The open end of a roller bed needs closing so that nobody can reach the last roller from the front or from below, four times on each cart and 80 times a year. The bed's side frames end flush in one plane, 690 mm wide over all and 120 mm high at the low side, and four M8 threads lie in that plane at 82 and 523 mm from the low side and at 38 and 85 mm above the frames' underside; the 89 mm roller's axis is 67.5 mm inside the plane and 85 mm up. Seen from outside, the low side is on the right. Heavy rolls pass over at 129.5 mm, a separate guard strip is to be welded to the part's inner face near the top, and the nearest support under the frames begins 160 mm inside the plane.

One L-shaped sheet can guard the front and part of the underside. I use 5 mm S235, laser-cut and folded once; that gives the guard strip a solid face to weld to.

The upright leg covers the full 690 mm and ends 120 mm up, level with the low frame and 9.5 mm below the passing rolls.

The lower leg reaches 125 mm in from the outer face, which is 8 mm past the roller's back, so a hand can't come straight up to the roller. With a leg of 85 mm, the roller would reach 32 mm further in than the leg, and a hand could come round the free edge through a gap of 46 mm. The longer leg isn't enough alone: a hand can still come up behind it, through the 308 mm opening between the last two rollers. I therefore ask the roller bed's designer for a filler in this opening, of 3 mm sheet, 300 mm wide and 500 mm long, let in from above before the chain cover goes on and bolted to both side frames. Its top lies 80 mm up, 4 mm from each roller, and its edge by the last roller is folded down 83 mm, to 2 mm above the leg. Without that filler, the roller isn't guarded from below. The lower leg also stiffens the long sheet. It runs 5 mm below the frames, so it doesn't foul their undersides, and it stops 40 mm short of the support.

Four 9 mm holes take M8 bolts from outside, so the end comes off without touching the rollers. The bolt pattern isn't symmetrical across the bed, which makes the part handed.

CAD program (CadQuery, mm):

```python
"""Mirrored end member."""

import cadquery as cq

M8_HOLE = 9
BED_W = 690
FRAME_T = 5
FRAME_R = 5
INNER = (120, 50, 6)  # channel
TROUGH_S = 555
END_DROP, END_FLANGE, END_BOLT_N = 10, 125, (38, 85)
CLEAT_HOLE = 32

END_BOLTS = [(s, n) for s in (INNER[1] + CLEAT_HOLE, TROUGH_S - CLEAT_HOLE) for n in END_BOLT_N]


def make_end_member():
    """The unmirrored hand: its outer face lies on y = 0, 5 outside the frames' ends, and the flange reaches 8 past the back of the roller next to it."""
    low = FRAME_T - END_DROP
    member = (
        cq.Workplane("YZ")
        .polyline([
            (0, INNER[0]),
            (0, -END_DROP),
            (END_FLANGE, -END_DROP),
            (END_FLANGE, low),
            (FRAME_T, low),
            (FRAME_T, INNER[0]),
        ])
        .close()
        .extrude(BED_W)
    )
    member = (
        member.edges("|X")
        .edges(cq.selectors.NearestToPointSelector((BED_W / 2, FRAME_T, low)))
        .fillet(FRAME_R)
    )
    member = (
        member.edges("|X")
        .edges(cq.selectors.NearestToPointSelector((BED_W / 2, 0, -END_DROP)))
        .fillet(FRAME_R + FRAME_T)
    )
    bolts = cq.Workplane("XZ").pushPoints(END_BOLTS).circle(M8_HOLE / 2).extrude(-FRAME_T)
    return member.cut(bolts)


result = make_end_member().mirror("XZ")
```
